- Turns the table of a stocker crane's lift carriage by 180°, and clamps the main bearing's inner ring to the table from below.
- Datum: turn axis, inner ring's lower face.
- Inner ring: bore 450. The table's spigot, 414 inside and 449.9 outside, ends in it 4 above datum.
- Pinion: 56 teeth, module 2, axis 336 away. Its fixed wheel lies 18 to 32 below datum, its sprung loose wheel 11 to 18.
- Stop striker: hangs from the gear by a foot 66 wide, radius 236 to 262, centred 135° from the table's +x; takes 3.5 kN by estimate.
- Loads: 475 N m from the drive and 65 N m from the loose wheel's springs, 540 N m / 0.28 m = 1.9 kN at the fixed wheel's teeth; tilting 1400 N m by estimate.
- Room: the outer ring's clamp starts at radius 241, and its screw heads reach 11 below datum. Other gears turn 34 below. The middle stays free to 406 diameter.
- 24 a year; greased, in a closed tub.

One ring does two jobs: 280 teeth of module 2 for the 336 centre distance, and a hub that presses on the bearing's inner ring.

**Teeth.** They are 16 wide and meet 12 of the pinion's fixed wheel and 4 of its loose one. At peak, 1.9 kN / (12 × 2 × 0.47) gives about 170 MPa at the root, which C45 bears unhardened. The blank is turned and drilled, then hobbed.

**Clamping.** The 468 hub stays 7 inside the outer ring's clamp. A pilot 3 high centres it in the bearing and stops 1 short of the table's spigot, so the screws squeeze the ring and not the spigot. Eighteen M6 on 432 share the tilting: 4 × 1400 / (18 × 0.432) = 720 N each.

**Section.** The web is only 8 thick. Its recess underneath, out to radius 266, takes the striker's foot on two M8 and two dowels. The 414 bore keeps the middle free, and the teeth end 4 above the gears below.

CAD program (CadQuery, mm):

```python
"""Ring gear."""

import math
import cadquery as cq

CLEARANCE = {3: 3.4, 4: 4.5, 5: 5.5, 6: 6.6, 8: 9}


def polar(radius, angle):
    return radius * math.cos(math.radians(angle)), radius * math.sin(math.radians(angle))


DOWEL_D = 6
TABLE_BORE = 414
MAIN_BEARING, MAIN_PLAY = (450, 500, 25), 0.08  # both rings slide in and are clamped
INNER_SHOULDER_R = 234
MODULE = 2
BACKLASH = 0.1
ROOT_R = 0.5
RING_TEETH = 280
RING_TOP, RING_WEB, RING_W, RING_RIM_R = -14, 8, 16, 266
RING_UNDER = RING_TOP - RING_WEB
RING_SCREW_D, RING_SCREW_CIRCLE, RING_SCREW_COUNT, RING_SCREW_GRIP = 6, 432, 18, 26
STRIKER_ROOT = (26, 66)
STRIKER_DOWELS = [(STRIKER_ROOT[0] / 2, y) for y in (-26, 26)]
STRIKER_HOLES = [(STRIKER_ROOT[0] / 2, y) for y in (-12, 12)]
STRIKER_SCREW_D = 8
TURN_HOME = 135
TURN_STRIKER_R = 236


def spur_gear(teeth, start, end):
    """Involute teeth of 20 degrees, the first at +x."""
    pitch = MODULE * teeth / 2
    base = pitch * math.cos(math.radians(20))

    def involute(r):
        return math.degrees(math.tan(math.acos(base / r)) - math.acos(base / r))

    half = 90 / teeth - math.degrees(BACKLASH / 2 / pitch) + involute(pitch)
    flank = [(r, half - involute(r)) for r in (pitch - 1.25 * MODULE, pitch, pitch + MODULE)]
    rise, fall, next_rise = ([polar(r, turn + s * a) for r, a in flank] for turn, s in ((0, -1), (0, 1), (360 / teeth, -1)))
    tooth = (
        cq.Workplane(origin=(0, 0, start))
        .moveTo(*next_rise[2])
        .lineTo(2 * pitch, 0)
        .lineTo(*rise[2])
        .lineTo(*fall[2])
        .threePointArc(fall[1], fall[0])
        .lineTo(*next_rise[0])
        .threePointArc(next_rise[1], next_rise[2])
        .close()
        .val()
    )
    roots = sorted(tooth.Vertices(), key=lambda v: v.X)[:2]
    rim = sorted(tooth.fillet2D(ROOT_R, roots).Edges(), key=lambda e: e.Length())[:-2]
    turns = [cq.Location((0, 0, 0), (0, 0, 1), 360 * k / teeth) for k in range(teeth)]
    profile = cq.Wire.assembleEdges([edge.moved(turn) for turn in turns for edge in rim])
    return cq.Workplane(obj=cq.Solid.extrudeLinear(profile, [], cq.Vector(0, 0, end - start)))


def striker_holes(diameter, spots):
    """Holes through the web, placed from the root of the striker."""
    return (
        cq.Workplane(origin=(0, 0, RING_UNDER))
        .transformed(rotate=(0, 0, TURN_HOME))
        .pushPoints([(TURN_STRIKER_R + x, y) for x, y in spots])
        .circle(diameter / 2)
        .extrude(RING_WEB)
    )


def make_ring_gear():
    """Its hub clamps the main bearing's inner ring."""
    shoulder = cq.Workplane(origin=(0, 0, RING_TOP)).circle(INNER_SHOULDER_R).extrude(-RING_TOP)
    spigot = cq.Workplane().circle((MAIN_BEARING[0] - MAIN_PLAY) / 2).extrude(3)
    table_bore = cq.Workplane(origin=(0, 0, RING_TOP - RING_W)).circle(TABLE_BORE / 2).extrude(3 - RING_TOP + RING_W)
    recess = cq.Workplane(origin=(0, 0, RING_TOP - RING_W)).circle(RING_RIM_R).extrude(RING_W - RING_WEB)
    screw_holes = (
        cq.Workplane(origin=(0, 0, RING_UNDER))
        .polarArray(RING_SCREW_CIRCLE / 2, 0, 360, RING_SCREW_COUNT)
        .circle(CLEARANCE[RING_SCREW_D] / 2)
        .extrude(RING_SCREW_GRIP)
    )
    return (
        spur_gear(RING_TEETH, RING_TOP - RING_W, RING_TOP)
        .union(shoulder)
        .union(spigot)
        .cut(table_bore)
        .cut(recess)
        .cut(striker_holes(DOWEL_D, STRIKER_DOWELS))
        .cut(screw_holes)
        .cut(striker_holes(STRIKER_SCREW_D, STRIKER_HOLES))
    )


result = make_ring_gear()
```
